For a child's powered leg brace we need the left thigh's shell, which passes the drive's reaction into the thigh. Heights are from the knee axis; x is forward from the upright's line.

The lined thigh is 80 mm wide above the knee and 91 mm from 144 mm up. Its back lies 37 mm behind the upright's line below and 44 mm above. The outer side is flat along the upright.

Two latch blocks sit on that side at x = 0. Their M4 screws are at 125, 137, 183 and 195 mm, and go into T-nuts with 6 mm knurled barrels, pressed in from inside. Two 38 mm straps close the front, each with 4 mm rivets at x = 25: outside at 215 and 74 mm, inside at 150 and 74 mm.

The crotch is at 210 mm; a pad will stand 6 mm above your inner rim, and 25 mm must stay free. The knee bends to 110°. The peak torque of 16.1 N·m arrives at the blocks. Sweat, daily wear, ten a year.

Each shell follows a child's thigh, so I form polypropylene sheet by vacuum over a mould. It stands sweat, and it can be eased later with heat. Draped hot, the sheet thins by about a quarter as it stretches, so I start with 4 mm for a wall of 3 mm.

The section is a U, open in front for putting on. Its inner side flares by 6° toward the front, so the shell leaves the mould. The front edge is at x = 34, which leaves 6.9 mm of wall beyond the rivets' holes.

The outer side runs from 48 to about 237 mm, so both blocks and both straps have wall round them. With the blocks 58 mm apart, 16.1 N·m arrives as 280 N at each. The inner side stops at 170 mm: with its pad that is 176 mm, 34 mm under the crotch. The rim falls across the back between the two heights. Behind the knee the lower edge slopes upward, to give the calf room in a deep bend.

The T-nuts' holes are 5.9 mm for a press fit, the rivets' 4.2 mm.

The model, in CadQuery:

```python
"""Thigh shell left."""

import math
import cadquery as cq

PAIR = 12  # between the two screws of a bracket or a quick release
BAR_T = 5
BAR_Z = -3
CRANK = 8
THIGH_BLOCKS = (135, 193)
BLOCK_FLOOR = 4
LATCH_Y = -10
SHELL_Z = BAR_Z - CRANK - BAR_T - BLOCK_FLOOR  # the shells' flat outer side
SHELL_T, SHELL_DRAFT, SHELL_FLAT, CROWN_FLAT = 3, 3, 8, 4  # the sides run straight to the front, to leave the mould
THIGH_ROWS = ((30, 32, 50), (86, 32, 50), (144, 39, 54), (260, 39, 54))
THIGH_EDGE = 34
THIGH_TRIM_TOP = ((THIGH_EDGE, 237, 10), (-56, 226, 0))
THIGH_TRIM_LOW = ((-56, 88, 0), (-14, 48, 25), (THIGH_EDGE, 48, 10))
GROIN_Y, THIGH_SPLIT = 170, -111  # beyond this z the inner side ends at GROIN_Y, 40 mm under the crotch
THIGH_TRIM_INNER = ((THIGH_EDGE, GROIN_Y, 10), (-56, GROIN_Y, 0))
THIGH_RIM = ((-10, 242, 0), (-58, 229, 25), (-100, GROIN_Y, 18), (-130, GROIN_Y, 0), (-130, 30, 0), (-10, 30, 0))  # from behind: (z, y, corner radius)
RIVET_HOLE = 4.2
RIVET_BACK = 9
THIGH_STRAPS = ((215, 150), (74, 74))
NUT_HOLE = 5.9


def sin(a):
    return math.sin(math.radians(a))


def cos(a):
    return math.cos(math.radians(a))


def polar(r, a):
    return cq.Vector(r * cos(a), r * sin(a))


def outline(corners):
    """A sketch through (x, y, corner radius)."""
    points = [c[:2] for c in corners]
    sketch = cq.Sketch().polygon(points + points[:1])
    for x, y, r in corners:
        if r:
            sketch = sketch.vertices(cq.selectors.NearestToPointSelector((x, y, 0))).fillet(r).reset()
    return sketch


BLOCK_SCREWS = (LATCH_Y, LATCH_Y + PAIR)


def flow(a, b, start, end, at):
    """A size that flows from a to b between two places."""
    f = min(max((at - start) / (end - start), 0), 1)
    return a + (b - a) * f * f * (3 - 2 * f)


def radii(rows, y):
    """A shell's two radii at y."""
    for (y0, *a), (y1, *b) in zip(rows, rows[1:]):
        if y <= y1 or y1 == rows[-1][0]:
            return [flow(p, q, y0, y1, y) for p, q in zip(a, b)]


def shell_points(rows, bar_x, y, inset, front):
    """The section's corners and the middles of its two arcs, from the outer front edge round the back."""
    outer, inner = radii(rows, y)
    lean = [(p - q) for p, q in zip(radii(rows, y + 0.5), radii(rows, y - 0.5))]
    steep = lambda a: inset * (math.hypot(1, lean[0] * (1 - cos(a)) if a <= 90 else lean[0] * (sin(a) - cos(a)) + lean[1] * (1 - sin(a) - cos(a))) - 1)
    first = cq.Vector(bar_x - SHELL_FLAT, SHELL_Z - outer)
    second, end = first + cq.Vector(inner - outer, -CROWN_FLAT), 180 - 2 * SHELL_DRAFT
    arcs = [centre + polar(r - inset - steep(a), 90 + a) for centre, r, a in
            ((first, outer, 0), (first, outer, 45), (first, outer, 90), (second, inner, 90), (second, inner, 45 + end / 2), (second, inner, end))]
    last = arcs[-1] + polar((front - arcs[-1].x) / cos(2 * SHELL_DRAFT), -2 * SHELL_DRAFT)
    return [cq.Vector(p.x, y, p.y) for p in (cq.Vector(front, arcs[0].y), *arcs, last)]


def limb(rows, bar_x, inset, front):
    """The limb's form, inset from the shell's outside: with the wall as inset, it is the mould."""
    sections, count = [], round((rows[-1][0] - rows[0][0]) / 12)
    for k in range(count + 1):
        p = shell_points(rows, bar_x, rows[0][0] + (rows[-1][0] - rows[0][0]) * k / count, inset, front)
        sections.append(cq.Wire.assembleEdges([
            cq.Edge.makeLine(p[0], p[1]),
            cq.Edge.makeThreePointArc(p[1], p[2], p[3]),
            cq.Edge.makeLine(p[3], p[4]),
            cq.Edge.makeThreePointArc(p[4], p[5], p[6]),
            cq.Edge.makeLine(p[6], p[7]),
            cq.Edge.makeLine(p[7], p[0]),
        ]))
    return cq.Workplane(obj=cq.Solid.makeLoft(sections))


def inner_side(rows, bar_x, y, x):
    """A place on a shell's inner side: z points away from the leg, y forward."""
    return cq.Plane(shell_points(rows, bar_x, y, 0, x)[-1], (0, 1, 0), (-sin(2 * SHELL_DRAFT), 0, -cos(2 * SHELL_DRAFT)))


def outer_side(x, y):
    return cq.Plane((x, y, SHELL_Z), (1, 0, 0), (0, 0, 1))


def rivet_places(rows, bar_x, edge, heights):
    return outer_side(edge - RIVET_BACK, heights[0]), inner_side(rows, bar_x, heights[1], edge - RIVET_BACK)


def shell_holes(rows, bar_x, edge, nuts, straps):
    """(place with z pointing out of the shell, diameter) for T-nuts and rivets."""
    screws = [(outer_side(bar_x, y), NUT_HOLE) for y in nuts]
    return screws + [(place, RIVET_HOLE) for heights in straps for place in rivet_places(rows, bar_x, edge, heights)]


THIGH_NUTS = [y + s for y in THIGH_BLOCKS for s in BLOCK_SCREWS]
THIGH_HOLES = shell_holes(THIGH_ROWS, 0, THIGH_EDGE, THIGH_NUTS, THIGH_STRAPS)


def shell(rows, bar_x, edge, trim, holes):
    part = (
        limb(rows, bar_x, 0, edge + 5)
        .intersect(trim)
        .cut(limb(rows, bar_x, SHELL_T, edge + 10))
    )
    for place, d in holes:
        part = part.cut(cq.Workplane(place).cylinder(3 * SHELL_T, d / 2))
    return part


def side_trims(outer, inner, split_z):
    """What a shell keeps, seen from its outer side as far as split_z, and from its inner side beyond."""
    near = cq.Workplane("XY").placeSketch(outline(outer)).extrude(split_z)
    far = cq.Workplane("XY").workplane(offset=split_z).placeSketch(outline(inner)).extrude(2 * split_z)
    return near.union(far)


def thigh_rim():
    return cq.Workplane("ZY").workplane(offset=-2 * THIGH_EDGE).placeSketch(outline(THIGH_RIM)).extrude(4 * THIGH_EDGE)


def make_thigh_shell_right():
    trim = side_trims(THIGH_TRIM_TOP + THIGH_TRIM_LOW, THIGH_TRIM_INNER + THIGH_TRIM_LOW, THIGH_SPLIT).intersect(thigh_rim())
    return shell(THIGH_ROWS, 0, THIGH_EDGE, trim, THIGH_HOLES)


right = make_thigh_shell_right()

result = right.mirror("XY")
```
